- 50 a year, for the lid of a drone's hub.
- The part holds a thin mast upright. A 38 g satellite antenna with a compass sits on top of the mast.
- Datum: the mast's axis on the lid's upper face; Y points to the rear.
- Mast: a round aluminium rod, 4 mm in diameter, standing square to the lid. It may go down to 3 mm above the lid.
- Lid: 1.5 mm laminate with four 3.4 mm holes on a 32 mm circle, at 45° to X and Y. The underside can be reached.
- A rubber grommet with a 16 mm flange has its centre at X 5, Y −22. The part must stay clear of it.
- Load: a 10 N sideways knock on the antenna, 87 mm above the lid.
- The compass must not be disturbed by the part.

A round flange that takes in the four holes would have a radius of about 20 mm, but the grommet's flange begins 14.6 mm from the mast. So the foot is a cross: two bars 8 mm wide run along the diagonals to the holes, and the grommet lies between two arms with 0.4 mm to spare. Fillets of 3.5 mm join the arms.

A 9 mm boss rises to 14 mm. Its 4.1 mm bore is 11 mm deep, which gives the bonded rod about 138 mm² of glue area and leaves 3 mm of solid floor. The knock bends the boss by at most 10 N × 87 mm = 0.87 N m. On its hollow section that is about 13 MPa.

6061-T6 is non-magnetic, so it leaves the compass alone. The piece is milled from bar, first round the boss and then round the cross. The 3 mm base takes M3 screws with nuts under the lid.

CAD program (build123d, mm):

```python
"""Mast foot."""

import math
from build123d import *

PLAY = 0.1
CLEAR = {2: 2.4, 2.5: 2.9, 3: 3.4, 4: 4.5}
MAST_D = 4
MAST_FOOT_T, MAST_FOOT_H, MAST_BOSS_D, MAST_SCREW_R, MAST_SOCKET = 3, 14, 9, 16, 11
BELOW = (Align.CENTER, Align.CENTER, Align.MAX)
ABOVE = (Align.CENTER, Align.CENTER, Align.MIN)


def polar(r, angle):
    return r * math.cos(math.radians(angle)), r * math.sin(math.radians(angle))


def bolt_circle(d, start=45):
    return [polar(d / 2, start + 90 * k) for k in range(4)]


def holes(points, d):
    with Locations(*points):
        Circle(d / 2, mode=Mode.SUBTRACT)


def drilled(places, d, depth):
    with Locations(*places):
        Cylinder(d / 2, depth, align=BELOW, mode=Mode.SUBTRACT)


with BuildPart() as foot:
    with BuildSketch() as cross:
        for angle in (45, 135):
            SlotCenterToCenter(2 * MAST_SCREW_R, 8, rotation=angle)
        fillet(cross.vertices().sort_by_distance((0, 0))[:4], 3.5)
        holes(bolt_circle(2 * MAST_SCREW_R), CLEAR[3])
    extrude(amount=MAST_FOOT_T)
    Cylinder(MAST_BOSS_D / 2, MAST_FOOT_H, align=ABOVE)
    drilled([Pos(0, 0, MAST_FOOT_H)], MAST_D + PLAY, MAST_SOCKET)

result = foot.part
```
